- Needed: 100,000 a year, for a drone's camera that tilts from level to straight down.
- Job: rear half of the camera's case. It closes the front half, backs the servo and shares the axle bearings.
- Datum: the tilt axis, on the centreline; y aft, z up, mm.
- Front half: meets it at y 0. Its outline is 27.2 wide at the top and 21.6 at the bottom, z −13.6 to 11. Beyond that outline it has half of each neck (11 across, out to x ±17.4), of a stirrup that hangs from the necks (out to x ±16.6, down to z −15.1, 4 deep each way from y 0) and of a hollow knob below (11.4 across, down to z −15.7); this part brings the other halves. Screw bosses at (x ±9.8, z 7); the screws are 1.4 × 10.
- Servo: x −6.6 to 9.4, z −12 to 4, reaching y 4.1.
- Axles: 6.2 across, from both sides; bracket walls at x ±17.5.
- Hull: flat, 12.5 above the axis; aft of y 6.5 the bracket comes down to z 11.1. As the lens turns down, this half's top edge swings past it.
- Knock: 10 N from the front.

Clearance under the hull shapes this piece. It is 6.2 mm deep, which takes the servo and a 1.2 mm wall, and 11 mm high above the axis. A square top corner would swing on a radius of √(6.2² + 11²) = 12.6 mm and touch the hull at 12.5 mm. I bevel the back's edges by 1.5 mm, which brings the swing down to about 11.8 mm.

Inside, two ribs are trimmed to the servo's outline and hold it against the front half, and a third stands beside it, so the servo needs no screws. Half-round bearings in the necks close round the axles with 0.25 mm of play.

Two bosses guide the screws through 1.7 mm holes; 10 mm screws reach from the back face into the front half.

The shell is 1.2 mm of black ABS, moulded along y with no slides.

The model, in CadQuery:

```python
"""Camera back."""

import math
import cadquery as cq

WALL = 1.2
DRAFT = 1.0
DEEP_DRAFT = 0.6
SMALL_CLEAR = 1.6
SMALL_BOSS = 3.2
CHEEK_IN = 17.5
NECK_D, CASE_X, CASE_Z, CASE_BACK = 11, 13.6, (-13.6, 11), 6.2
CASE = [(10.8, CASE_Z[0], 1.5), (10.8, -7, 3), (CASE_X, 0, 4), (CASE_X, CASE_Z[1], 2.2)]  # x, z, corner
STIRRUP, STIRRUP_HALF = [(11, -15.1, 1.5), (16.6, -8.9, 2), (16.6, -3, 0), (13.6, -3, 0), (13.6, -7.8, 1), (9.4, -12.7, 0)], 4  # it hangs from the necks
HOOD_FRONT = 11.5
KNOB_D = 11.4
KNOB_Z = -15.7
AXLE_D = 6.2
SERVO = (-6.6, 9.4, 4.1, -12, 4)  # x, x, half thickness, z, z
CASE_SCREWS = [(9.8, 7), (-9.8, 7)]


def tan(degrees):
    return math.tan(math.radians(degrees))


def both(half):
    """A whole outline from its +x half."""
    return [*half, *((-p[0], *p[1:]) for p in reversed(half) if p[0])]


def rect(x0, x1, z0, z1, r=0):
    return [(x0, z0, r), (x1, z0, r), (x1, z1, r), (x0, z1, r)]


def corners(points):
    """Each corner of a closed outline: its place, the ways to its neighbours, its mitre inward, and whether it is convex."""
    at = [cq.Vector(p[0], p[1], 0) for p in points]
    turn = math.copysign(1, sum(a.cross(b).z for a, b in zip(at, at[1:] + at[:1])))
    for before, here, after in zip(at[-1:] + at[:-1], at, at[1:] + at[:1]):
        a, b = (before - here).normalized(), (after - here).normalized()
        m, n = cq.Vector(a.y, -a.x, 0) * turn, cq.Vector(-b.y, b.x, 0) * turn
        yield here, a, b, (m + n) * (1 / (1 + m.dot(n))), b.cross(a).z * turn > 0


def inset(points, by):
    """The outline moved inward; its corner radii follow."""
    moved = []
    for (here, _, _, mitre, convex), (_, _, r) in zip(corners(points), points):
        spot = here + mitre * by
        moved.append((spot.x, spot.y, r and max(r - by * (1 if convex else -1), 0.2)))
    return moved


def outline(points, y):
    """A closed wire of lines and corner arcs through (x, z, radius)."""
    marks = []
    for (here, a, b, _, _), (_, _, r) in zip(corners(points), points):
        half = math.acos(a.dot(b)) / 2
        marks.append([here + a * (r / math.tan(half)), here + (a + b).normalized() * (r / math.sin(half) - r),
                      here + b * (r / math.tan(half))] if r else [here])
    path = cq.Workplane("XZ", origin=(0, y, 0)).moveTo(marks[0][0].x, marks[0][0].y)
    for i, mark in enumerate(marks):
        if i:
            path = path.lineTo(mark[0].x, mark[0].y)
        if len(mark) == 3:
            path = path.threePointArc((mark[1].x, mark[1].y), (mark[2].x, mark[2].y))
    return path.close().val()


def stack(layers):
    """A solid ruled through (outline, y) layers."""
    return cq.Workplane(obj=cq.Solid.makeLoft([outline(points, y) for points, y in layers], True))


def prism(points, start, end, draft=DRAFT):
    """The outline at start, drawn to end; it narrows on the way by the draft."""
    return stack([(points, start), (inset(points, abs(end - start) * tan(draft)), end)])


def post(at, d, start, end, draft=DEEP_DRAFT):
    """A round boss or core pin along y, d across at start, narrowing toward end."""
    length = abs(end - start)
    return cq.Workplane(obj=cq.Solid.makeCone(
        d / 2, d / 2 - length * tan(draft), length,
        cq.Vector(at[0], start, at[1]), cq.Vector(0, math.copysign(1, end - start), 0)))


def case_body(wall=0.0):
    """The back of the camera's case with its necks, and the stirrup and knob below, or the room in it."""
    plan = inset(both(CASE), wall)
    body = stack([(plan, 0), (inset(plan, 0.15), CASE_BACK - 1.5 - wall * 0.6), (inset(plan, 1.5 - wall * 0.4), CASE_BACK - wall)])
    necks = cq.Workplane("YZ").circle(NECK_D / 2 - wall).extrude(20, both=True)
    knob = cq.Workplane("XY", origin=(0, 0, KNOB_Z - 1)).circle(KNOB_D / 2 - wall).extrude(CASE_Z[0] + 3 - KNOB_Z)
    body = body.union(necks).union(knob)
    if not wall:
        body = body.union(prism(both(STIRRUP), 0, STIRRUP_HALF))
    return body.intersect(prism(inset(rect(0.1 - CHEEK_IN, CHEEK_IN - 0.1, KNOB_Z, 20), wall), 0, 15))


def axle_holes():
    hole = cq.Workplane("YZ", origin=(CASE_X, 0, 0)).circle((AXLE_D + 0.25) / 2).extrude(20 - CASE_X)
    return hole.union(hole.mirror("YZ"))


x0, x1, half, z0, z1 = SERVO
case = case_body().cut(case_body(WALL))

ribs = [rect(x - 0.55, x + 0.55, CASE_Z[0], z1 + 1.3) for x in (-4.8, 4.8)] + [rect(x0 - 1.25, x0 - 0.15, CASE_Z[0], -7)]
inner = [prism(rib, 0, HOOD_FRONT, -DEEP_DRAFT) for rib in ribs]
inner += [post(at, SMALL_BOSS + 0.3, 0, HOOD_FRONT, -DEEP_DRAFT) for at in CASE_SCREWS]
room = case_body(WALL / 2)
for shape in inner:
    case = case.union(shape.intersect(room))

case = case.cut(prism(rect(x0 - 0.1, x1 + 0.1, z0 - 0.1, z1 + 0.1), half + 0.05, -1, -DEEP_DRAFT))
case = case.cut(axle_holes())
for at in CASE_SCREWS:
    case = case.cut(post(at, SMALL_CLEAR + 0.1, CASE_BACK + 1, -1, 0.5))

result = case
```
